Each of a small floor robot's two driving wheels carries a soft tyre, 27 mm across, 5.2 mm wide and 21.3 mm inside before it is stretched, which is pushed on from the outer side. The wheel must be fast on a knurled 2 mm steel axle: the axle has a stop at 0, where the wheel's inner end comes to rest, and ends at 6.5 mm; the tyre's middle belongs at 3.9 mm, and the carriage's flat wall stands at -0.2 mm, towards which the wheel tilts by up to 1.5°. The wheel reaches down through a slot in the carriage's floor, which spans 0 to 7.2 mm and lies 8 to 9.4 mm below the axle. It bears about 1 N on dry indoor floors, may see 120 mN m if a cord jams it, and is needed 400,000 times a year at the lowest cost.

The tyre gives the grip, so the wheel itself can be cheap, tough PP. Its rim is 22 mm across, which stretches the tyre by 3% and holds it. A flange 24 mm across and 0.8 mm thick on the inner side stops the tyre; with its face at 0.5 mm, the tyre's middle falls at 0.5 + 0.8 + 2.6 = 3.9 mm.

Only a 5 mm boss reaches in to the stop. The flange therefore stands 0.7 mm off the carriage's wall, and a tilt of 1.5° takes 12 x sin 1.5° = 0.3 mm of that. The edge of the floor's slot is nearer, 0.5 mm off; there the tilt takes 9.4 x sin 1.5° = 0.25 mm and leaves as much.

The bore is 1.94 mm and runs the whole 6.5 mm, because PP is soft and 120 mN m needs length. Less a lead-in of 0.2 mm at its inner end and another on the axle's tip, it grips the knurl over 6.1 mm. Rim and web are 1.2 mm thick, with five ribs of 0.9 mm between hub and rim. The wheel is open to the outer side only, so a plain two-part mould makes it.

The part in OpenSCAD (millimetres):

```openscad
/* Drive wheel. Hub, web and rim, with a flange at z = 0 that the tyre is pushed against; pressed on the axle's knurl.
The axle's stop, from which the brief counts, is at z = -0.5, and +z points to the outer side */

$fn = 96;

THIN = 1.4;  // inner mouldings
GEAR_HUB = 5;
PRESS_BORE = 1.94;
SEAT_LEAD = 0.2;
WHEEL_W = 6;
WHEEL_RIM_D = 22;
FLANGE_T = 0.8;
WHEEL_BOSS = 0.5;
LEAD = 0.3;  // lead-in chamfers
eps = 0.01;

rim = WHEEL_RIM_D / 2;
hub = GEAR_HUB / 2;
web = THIN - 0.2;

// A parallel hole, upwards from its mouth, with a lead-in there.
module bore(d, mouth, end, lead = LEAD) {
    translate([0, 0, mouth - eps])
        cylinder(d = d, h = end - mouth + 2 * eps);
    translate([0, 0, mouth - eps])
        cylinder(r1 = d / 2 + lead + eps, r2 = d / 2 - lead, h = 2 * lead + eps);
}

// The section of the space between hub and rim, drafted and rounded at the web.
module recess(rounding = 0.4) {
    top = 2 * WHEEL_W - web;  // the drafted walls run on past the outer side
    offset(r = rounding) offset(delta = -rounding)
        polygon([
            [hub + 0.1, web], [rim - web - 0.1, web],
            [rim - web + 0.1, top], [hub - 0.1, top]
        ]);
}

module half_section() {
    difference() {
        polygon([
            [0, -WHEEL_BOSS], [hub, -WHEEL_BOSS], [hub, 0],
            [rim + 1, 0], [rim + 1, FLANGE_T], [rim + 0.03, FLANGE_T],
            [rim - 0.03, WHEEL_W - LEAD], [rim - LEAD, WHEEL_W], [0, WHEEL_W]
        ]);
        recess();
    }
}

module spokes() {
    for (i = [0:4])
        rotate([0, 0, i * 360 / 5])
            translate([hub - 0.2, -0.9 / 2, web - eps])
                cube([rim - hub - web + 0.4, 0.9, 2.8 + eps]);
}

difference() {
    union() {
        rotate_extrude() half_section();
        spokes();
    }
    bore(PRESS_BORE, -WHEEL_BOSS, WHEEL_W, SEAT_LEAD);
}
```
